A rocking beam joins the two front hub motors of a 25 kg mower. Datum: wheel axis at mid-beam; x sideways, y rearward, z up, mm.
- Pivot: a 12 mm pin along y at the datum, in two flanged bushes (14 outside, flange 20 × 1). Yoke cheeks at y ±26.55, thrust washers 36 × 1.5.
- Motor shafts: 15 across, from x ±114 outward, with a flat 6 below the axis. Clamp plates press on it from below with M5 screws at x ±124 and ±146, y ±12.
- A 5 mm cable leaves each shaft's inner end and runs rearward.
- Springs 22 across press down at x ±64.
- Stop ribs above at x ±88 end the rocking at 5°. The floor is at z 40.
- Magnets 8 × 3, facing up, at (82, 14) and (0, 0), under Hall sensors that lie on top of the floor, at z 43. The yoke's web, z 36 to 40, has a 22 mm hole round the second.
- Load: 370 N up at x 221, jolt included; motor torque 11 N m.
- Wet grass. 50,000 a year.

Bending, twist and a dozen seats in one part suit a die casting, here in A380 aluminium, painted. The beam is a channel open below, 314 mm long, 44 wide and 42 high, with 3 mm walls and cross ribs. The die draws it without slides, and the cables are laid in from below. At sharp inside corners the casting could crack, so they have radii of 1 mm. Round the springs' studs that leaves the springs 0.5 mm of room. Beside the clamp plates, which 1 mm would all but touch, and under the magnets the radius is 0.5 mm.

Each end has a half-round saddle for the shaft. The clamp pulls the shaft's flat up into it, which also holds the motor's torque. The clamp screws' threads lie in one block with the saddle and the walls: bosses of their own would stand 1.7 mm from the walls, too close for two radii of 1 mm. Six wells from above thin the block, against pores.

The weakest section of the channel is at the cable notch in the rear wall, at x 97. There 370 N × 124 mm gives about 32 MPa. The motor's 11 N m twists the open section with about 33 MPa of shear. Together they come to about 66 MPa, well below the 160 MPa or so at which A380 yields.

At the pivot, pads widen the beam to y ±24.9 at their foot, so the thrust washers have 0.15 mm of play on each side. The pads reach up to the beam's top and ramp into its walls, which leaves no sharp corner there either. The 14 mm bore is reamed through both walls in one pass, to keep the bushes in line. Low studs centre the springs, and two posts with pockets bring the magnets up to the sensors.

The part in build123d (millimetres):

```python
"""Front axle."""

import math
from build123d import *

FRONT_R = 100
DRAFT = 1.5
SHUT_OFF = 3  # lean of an edge along which a mould shuts
COVE, SMALL_COVE = 1, 0.5  # inside radii; the small one beside the clamp plates and under the magnets
TUB_FLOOR_Z = 140
HUB_GROMMETS = [(66, -162), (64, 282)]
AXLE_END, AXLE_HALF, AXLE_Z, AXLE_WALL = 157, 22, (-16, 26), 3
SHAFT_IN = 114
CLAMP_X = 135
CLAMP_PITCH = (22, 24)
SHAFT_FLAT = 6
AXLE_PIN = 12
AXLE_PAD = 24.8
SPRING_X = 64
SPRING_D = 22
ROCK_MAGNET, LIFT_MAGNET_Z = (82, 14), TUB_FLOOR_Z - 2 - FRONT_R
CABLE_NOTCH_X = (97, HUB_GROMMETS[1][0])
SHAFT_STEPS = [(15, 163), (16, 181), (17, 191), (19, 203), (17, 234), (12, 242)]  # (diameter, up to): clamp, seal track, 6003 seat, collar, stator seat, 6001 seat


def both(half):
    """A half plan or a list of places, with its mirror image across x = 0."""
    return [*half, *[(-x, *rest) for x, *rest in reversed(list(half)) if x]]


def four(x, y):
    return both([(x, -y), (x, y)])


def oblong(x, y, r, at=(0, 0)):
    return [(at[0] + a, at[1] + b, r) for a, b in four(x, y)]


def lean(height, draft=DRAFT):
    return abs(height) * math.tan(math.radians(draft))


def ring(corners, z=None, inset=0.0, drop=0.0):
    """Control points of the straights and rounded corners of an anticlockwise outline. z: a level, or a function of x and y that it follows."""
    spots = [Vector(c[0], c[1], 0) for c in corners]
    ways = [(b - a).normalized() for a, b in zip(spots, spots[1:] + spots[:1])]
    tips, cuts = [], []
    for k, corner in enumerate(corners):
        a, b = ways[k - 1], ways[k]
        level = corner[2] if z is None else 0 if callable(z) else z
        tips.append(spots[k] + Vector(0, 0, 1).cross(a + b) * (inset / (1 + a.dot(b))) + Vector(0, 0, level - drop))
        cuts.append(corner[-1] and max(corner[-1] - inset * a.cross(b).Z / (1 + a.dot(b)), 0.5))
    toward = lambda k, j: tips[k] + (tips[j] - tips[k]) * min(cuts[k] / (tips[j] - tips[k]).length, 0.48)
    runs = []
    for k in range(len(tips)):
        after = (k + 1) % len(tips)
        if cuts[k]:
            runs.append([toward(k, k - 1), tips[k], toward(k, after)])
        runs.append([toward(k, after), toward(after, k)])
    if not callable(z):
        return runs
    draped = []
    for run in runs:
        a, b, c = run if len(run) == 3 else (run[0], (run[0] + run[1]) / 2, run[1])
        high = [z(p.X, p.Y) for p in (a, (a + b * 2 + c) / 4, c)]
        draped.append([p + Vector(0, 0, h) for p, h in zip((a, b, c), (high[0], 2 * high[1] - (high[0] + high[2]) / 2, high[2]))])
    return draped


def wire(runs):
    return Wire([Edge.make_bezier(*run) if len(run) == 3 else Edge.make_line(*run) for run in runs])


def hull(rings, spans=None):
    """A solid lofted through rings. spans: for each band, 1 if it is straight, 2 if it is an arc across the corner ring between its ends, 3 if two rings steer it."""
    faces, start = [Face(wire(rings[0])), Face(wire(rings[-1]))], 0
    for span in spans or [1] * (len(rings) - 1):
        for rows in zip(*rings[start:start + span + 1]):
            (a, *_, b), (c, *_, d) = rows[0], rows[-1]
            flat = span == 1 and len(rows[0]) == 2 and abs((b - a).cross(c - a).normalized().dot(d - a)) < 1e-8
            weights = [[w] * len(rows[0]) for w in (1, math.sqrt(0.5), 1)] if span == 2 else None
            faces.append(Face(Wire.make_polygon([a, b, d, c])) if flat else Face.make_bezier_surface(list(rows), weights))
        start += span
    return Solid(Shell(faces)).fix()


def block(plan, root, tip, inset=0.0, draft=DRAFT, cove=0.0, edge=0.0):
    """A drafted extrusion of a plan that narrows from the level root to the level tip. cove, edge: the radii at its root and round its tip."""
    height = abs(tip - root)
    foot = [(0, -cove), (0, 0), (cove, 0)] if cove else [(0, 0)]
    head = [(height - edge, 0), (height, 0), (height, edge)] if edge else [(height, 0)]
    return hull([ring(plan, root + math.copysign(h, tip - root), inset + lean(h, draft) + more) for h, more in foot + head], [span for span in (len(foot) - 1, 1, len(head) - 1) if span])


def post(at, root, tip, d, draft=1.0, cove=0.0, edge=0.0):
    """A round boss or cored hole, d across at its tip and wider toward its root. cove, edge: the radii at its root and round its tip."""
    place, height, r = Plane((*at, root), z_dir=(0, 0, tip - root)), abs(tip - root), d / 2 + lean(tip - root, draft)
    body = Solid.make_cone(r, d / 2, height, place) if draft else Solid.make_cylinder(r, height, place)
    if cove:
        start, end = (r + cove, 0, 0), (r - lean(cove, draft), 0, cove)
        side = Wire.make_polygon([end, (d / 2, 0, height), (0, 0, height), (0, 0, 0), start], close=False)
        body = place * Solid.revolve(Face(Wire([Edge.make_tangent_arc(end, Vector(r, 0, 0) - end, start), *side.edges()])), 360, Axis.Z)
    return body.fillet(edge, body.edges().sort_by(Axis(place.origin, place.z_dir))[-1:]) if edge else body


def hole(at, start, end, d):
    return post(at, start, end, d, 0)


def across(profile, x0, x1):
    """A profile of (y, z, rounding) drawn out along x."""
    return Plane.YZ * block(profile, x0, x1, draft=0)


CLAMP_TOP, CLAMP_FACE = 10.5, 0.4 - SHAFT_FLAT  # the clamp bears on the shaft before it meets the face


def clamp_holes():
    return [(side * CLAMP_X + x, y) for side in (1, -1) for x, y in four(CLAMP_PITCH[0] / 2, CLAMP_PITCH[1] / 2)]


def axle_beam(cable_x):
    (low, top), seat, inner = AXLE_Z, SHAFT_STEPS[0][0] / 2 + 0.02, AXLE_HALF - AXLE_WALL
    arch = lambda r, x0, x1: across(both([(r + lean(17, SHUT_OFF), -17, 0), (r, 0, 0)]), x0, x1).fuse(Plane.YZ * hole((0, 0), x0, x1, 2 * r))
    with BuildPart() as beam:
        add(block(oblong(AXLE_END, AXLE_HALF, 3), low, top, draft=1))
        add([block(oblong(SHAFT_IN - 2, inner, 2), low, 11, draft=1.5, edge=COVE), block(oblong(AXLE_END + 5, inner, 0), low, CLAMP_FACE, 0.05, SHUT_OFF, edge=SMALL_COVE), arch(seat, -AXLE_END - 1, AXLE_END + 1)], mode=Mode.SUBTRACT)
        add([block(oblong(half, inner - 1, 2, (x, 0)), 9, top - AXLE_WALL, edge=COVE) for x, half in both([(0, 19), (62, 41), (108, 3)])], mode=Mode.SUBTRACT)  # bays between four cross ribs
        for side in (1, -1):
            add(block(oblong(18.8, inner + 0.1, 3, (side * CLAMP_X, 0)), top, CLAMP_TOP, draft=1, edge=COVE), mode=Mode.SUBTRACT)
            mouth, floor = CLAMP_TOP + 2, AXLE_WALL + CLAMP_FACE
            wells = [block(oblong(6.3, 3.7, 2, (side * CLAMP_X, y)), mouth, floor, draft=1, edge=COVE) for y in (14.7, -14.7)]
            add(wells + [post((side * CLAMP_X + x, y), mouth, floor, 3, edge=COVE) for x, y in four(16, 16)], mode=Mode.SUBTRACT)  # they thin the block round the clamp screws
            add(Plane.XZ * block([(side * x, z, r) for x, z, r in ((AXLE_END - 11, top + 1, 0), (AXLE_END - 8, top - 7, COVE), (AXLE_END + 1, top - 7, 0), (AXLE_END + 1, top + 1, 0))][::side], -30, 30, draft=0), mode=Mode.SUBTRACT)  # stepped end
            add(Plane.XZ * block([(side * cable_x + x, z, r) for x, z, r in both([(6, low - 1, 0), (4.5, 6, 4)])], 1 - inner, -AXLE_HALF - 1, draft=0), mode=Mode.SUBTRACT)  # the motor's cable is laid in from below
        add([post(at, CLAMP_FACE, CLAMP_TOP, 3, 1.5) for at in clamp_holes()], mode=Mode.SUBTRACT)
    return beam.part


def front_axle_casting():
    low, top = AXLE_Z
    with BuildPart() as axle:
        add(axle_beam(CABLE_NOTCH_X[0]))
        add([block([(side * x, side * y, r) for x, y, r in both([(31, 20, 0), (19, AXLE_PAD, 1)])], low, top, -0.1, 0.6) for side in (1, -1)])  # pads for the bushes and thrust washers; they ramp into the walls
        for at in both([(SPRING_X, 0)]):
            add(post(at, top, top + 6, SPRING_D - 7, 5, COVE))
            add(post(at, top - AXLE_WALL, top + 3, SPRING_D - 13, 5, edge=COVE), mode=Mode.SUBTRACT)
        for at, z in ((ROCK_MAGNET, top + 3), ((0, 0), LIFT_MAGNET_Z)):
            add(post(at, top, z, 11.5, 3, COVE))
            add(post(at, z, z - 3 - SMALL_COVE, 8.05, 2, edge=SMALL_COVE), mode=Mode.SUBTRACT)  # the magnet stands on the radius, in glue
        add(post((0, 0), top - AXLE_WALL, LIFT_MAGNET_Z - 6, 6, 3, edge=COVE), mode=Mode.SUBTRACT)
    return axle.part


with BuildPart() as axle:
    add(front_axle_casting())
    add([Plane.XZ * hole((0, 0), -30, 30, AXLE_PIN + 2)] + [hole(at, -SHAFT_FLAT, CLAMP_TOP, 5) for at in clamp_holes()], mode=Mode.SUBTRACT)

result = axle.part
```
